- One of two side walls that carry a swivel drive and turn it 90° about a flip axis. Twelve a year.
- Datum: flip axis; y toward the tool, z up, in mm.
- (0, 0): 20 mm shaft journal.
- (-62, -32): 16 mm crank pin, 935 N, fitted from outside.
- (77, -10): 35 mm bush collar; outside it an air barrel, 70 mm outside diameter, pulled on by four M6 tie screws on a 56.5 mm square, 1,870 N together. Its piston comes within 1 mm of the barrel's inner end.
- Housing threads, M6: (55, 64), (85, 64), (58, -28), (96, -28).
- Stop bar: 6 mm dowel at (75, 133), M6 threads 14 mm to each side in y.
- Home stop: meets an M6 screw head, 4 mm high, at z = 168, face at y = 3.
- 90° damper: meets a like head 95 mm from the axis, about 900 N. At home that face lies on a line 36° below level, toward -y.
- Room: 13 mm between housing and frame.

Shaft, crank pin, bush and barrel must stay parallel and in place to each other, so one plate holds all four seats and they are bored in one set-up. It is milled from 6061-T6.

The 13 mm gap allows 12 mm of plate and 1 mm of running clearance. Nothing may stand out toward the frame, so the M6 heads are sunk. 6.5 mm would hide them, but the lower two housing screws lie inside the barrel, where the piston comes within 1 mm of the 2 mm deep seat's floor. So all sink 8.5 mm and still have 3.5 mm under them.

The barrel sits in a 2 mm deep, 70 mm seat that centres it. Its tie screws thread straight into the plate, which saves a separate barrel flange. The crank pin's bore goes right through, because the pin comes from this side.

Both stops meet M6 screws in the plate's edge, which can be replaced when worn. The home screw sits high on the front edge, where the long lever keeps the stop force low. For the 90° damper a lobe reaches down past the crank pin, with its seat square to the striker's path.

CAD program (CadQuery, mm):

```python
"""Near cheek. Here the flip axis lies at y = 35, z = -28; the housing's side is x = 0, the frame's side x = -12."""

import math
import cadquery as cq

X, Y = cq.Vector(1, 0, 0), cq.Vector(0, 1, 0)
BOTH = (-1, 1)  # near side, far side
G18 = 9.73  # G1/8 air port, ISO 228
PITCH = {3: 0.5, 4: 0.7, 5: 0.8, 6: 1, 8: 1.25, G18: 0.907, 10: 1.5, 12: 1, 16: 1.5}
TAP_DRILL = {3: 2.5, 4: 3.3, 5: 4.2, 6: 5, 8: 6.8, G18: 8.8, 10: 8.5, 12: 11, 16: 14.5}
CLEARANCE = {3: 3.4, 4: 4.5, 5: 5.5, 6: 6.6, 8: 9}
COUNTERBORE = {3: 6.5, 4: 8, 5: 9.5, 6: 11, 8: 14}
DRILL_POINT = 0.3  # length of a 118 degree point over its diameter
LEAD_IN = 0.5
DOWEL_D = 6
FLIP_Y = 35
FLIP_Z = -28
BEARINGS = {"6004": (20, 42, 12, 27), "6205": (25, 52, 15, 33.6)}  # bore, outside, width, inner ring
CRANK_FRONT, CRANK_DOWN = 62, 32  # the crank pin from the flip axis: the rod's lever is 54 mm at home, where the load is greatest, and 41 mm flipped
CRANK_Y, CRANK_Z, CRANK_D = FLIP_Y - CRANK_FRONT, FLIP_Z - CRANK_DOWN, 16
CHEEK_T, CHEEK_FRONT, CHEEK_TOP, CHEEK_BACK, CHEEK_BOTTOM = 12, 42, 164, 149, -76
CRANK_BOSS = 14
LOBE_BOTTOM = -104
LOBE_FOOT = 3
LOBE_NOTCH = 3.5
STRIKER_H, STRIKER_L, STRIKER_Z, STRIKER_LAND = 4, 10, 140, 7
UP_ARM, UP_ANGLE = 95, 36  # the lobe's striker from the flip axis, and degrees under level; its damper lies along its path
STOP_ARM = 105
STOP_PIN_L = 80
STOP_PIN_GAP = 1
STOP_BAR_D = 42
STOP_BAR_SCREW = 14
RACK_Y = 112
RACK_Z = -38
CHEEK_SINK = 8.5
CHEEK_SCREWS = [(-22, 36), (8, 36), (-19, -56), (19, -56)]
BUSH_COLLAR = 35
BARREL_D = 70
BARREL_SEAT = 2
TIE = 28.25
FLANGE_Y = 170


def polar(r, angle):
    return r * math.cos(math.radians(angle)), r * math.sin(math.radians(angle))


def square(half):
    return [(a * half, b * half) for a in BOTH for b in BOTH]


def outline(corners):
    """A polygon of (u, v); a third number rounds that corner."""
    sketch = cq.Sketch().polygon([c[:2] for c in (*corners, corners[0])])
    for u, v, *radius in corners:
        if radius:
            corner = cq.selectors.NearestToPointSelector((u, v, 0))
            sketch = sketch.reset().vertices(corner).fillet(radius[0])
    return sketch.reset()


def drilled(*wall):
    """The tool for a stepped hole along +z from z = 0, as (diameter, depth) along its wall."""
    points = [(0, 0), *wall] + ([(0, wall[-1][1])] if wall[-1][0] else [])
    profile = cq.Workplane("XZ").polyline([(d / 2, depth) for d, depth in points]).close()
    return profile.revolve(360, (0, 0), (0, 1)).val()


def through(d, length):
    return drilled((d, 0), (d, length))


def tapped(d, depth):
    core, end = TAP_DRILL[d], depth + 3 * PITCH[d]
    return drilled((d, 0), (d, depth), (core, depth), (core, end), (0, end + DRILL_POINT * core))


def counterbored(d, length, sink):
    return drilled((COUNTERBORE[d], 0), (COUNTERBORE[d], sink), (CLEARANCE[d], sink), (CLEARANCE[d], length))


def seat(d, depth):
    """A reamed or bored hole with its lead-in."""
    return drilled((d + 2 * LEAD_IN, 0), (d, LEAD_IN), (d, depth))


def holes(tool, into, points):
    """The tool at each point, pointing into the material."""
    return cq.Workplane().newObject([tool.moved(cq.Plane(p, None, into).location) for p in points])


UP_WAY = cq.Vector(0, *polar(1, UP_ANGLE))  # the way that the lobe's striker runs as the flip arrives
FLIP_JOURNAL = BEARINGS["6004"][0]
CHEEK_BORE, BUSH_HOLE = FLIP_JOURNAL + 0.03, BUSH_COLLAR + 0.06
STOP_BAR_Y = FLANGE_Y - STOP_PIN_GAP - STOP_PIN_L + STOP_BAR_D / 2
STOP_BAR_SCREWS = [(STOP_BAR_Y + s * STOP_BAR_SCREW, STOP_ARM) for s in BOTH]
LOBE_FRONT, LOBE_WAY = CRANK_Y - CRANK_BOSS, X.cross(UP_WAY)


def on_lobe(radius, behind=0):
    """A point of the lobe: so far from the flip axis along the striker's seat, and so far behind that seat."""
    spot = cq.Vector(0, FLIP_Y, FLIP_Z) - UP_WAY * radius - LOBE_WAY * (STRIKER_H + behind)
    return spot.y, spot.z


def cheek_plate(underside):
    profile = outline([(CHEEK_FRONT, CHEEK_TOP), (CHEEK_FRONT, 0, 12), (FLIP_Y - 15, 0, 20), (LOBE_FRONT, CRANK_Z + 9, 12), *underside,
                       (CHEEK_BACK, CHEEK_BOTTOM, 5), (CHEEK_BACK, CHEEK_TOP, CHEEK_BACK - CHEEK_FRONT - 4)])
    ties = [(-CHEEK_T, RACK_Y + y, RACK_Z + z) for y, z in square(TIE)]
    screws = [(-CHEEK_T, RACK_Y + y, z) for y, z in CHEEK_SCREWS] + [(-CHEEK_T, y, z) for y, z in STOP_BAR_SCREWS]
    return (
        cq.Workplane("YZ", origin=(-CHEEK_T, 0, 0))
        .placeSketch(profile)
        .extrude(CHEEK_T)
        .cut(holes(seat(CHEEK_BORE, CHEEK_T), X, [(-CHEEK_T, FLIP_Y, FLIP_Z)]))
        .cut(holes(seat(BARREL_D, BARREL_SEAT), X, [(-CHEEK_T, RACK_Y, RACK_Z)]))
        .cut(holes(through(BUSH_HOLE, CHEEK_T), X, [(-CHEEK_T, RACK_Y, RACK_Z)]))
        .cut(holes(through(6, CHEEK_T), X, ties))
        .cut(holes(counterbored(6, CHEEK_T, CHEEK_SINK), X, screws))
        .cut(holes(seat(DOWEL_D, CHEEK_T), -X, [(0, STOP_BAR_Y, STOP_ARM)]))
        .cut(holes(tapped(6, STRIKER_L + 1.5), Y, [(-CHEEK_T / 2, CHEEK_FRONT, STRIKER_Z)]))
    )


def make_near_cheek():
    root, tip = UP_ARM - STRIKER_LAND - LOBE_NOTCH, UP_ARM + STRIKER_LAND
    heel = (on_lobe(tip)[1] - LOBE_BOTTOM) / LOBE_WAY.z
    lobe = [(LOBE_FRONT, CRANK_Z - 4, 12), (*on_lobe(root), LOBE_NOTCH), (*on_lobe(tip), 1), (*on_lobe(tip, heel), 8), (LOBE_FOOT, LOBE_BOTTOM, 20), (CHEEK_FRONT + 8, CHEEK_BOTTOM, 20)]
    return (
        cheek_plate(lobe)
        .cut(holes(seat(CRANK_D, CHEEK_T), X, [(-CHEEK_T, CRANK_Y, CRANK_Z)]))
        .cut(holes(tapped(6, STRIKER_L + 1.5), -LOBE_WAY, [(-CHEEK_T / 2, *on_lobe(UP_ARM))]))
    )


result = make_near_cheek()
```
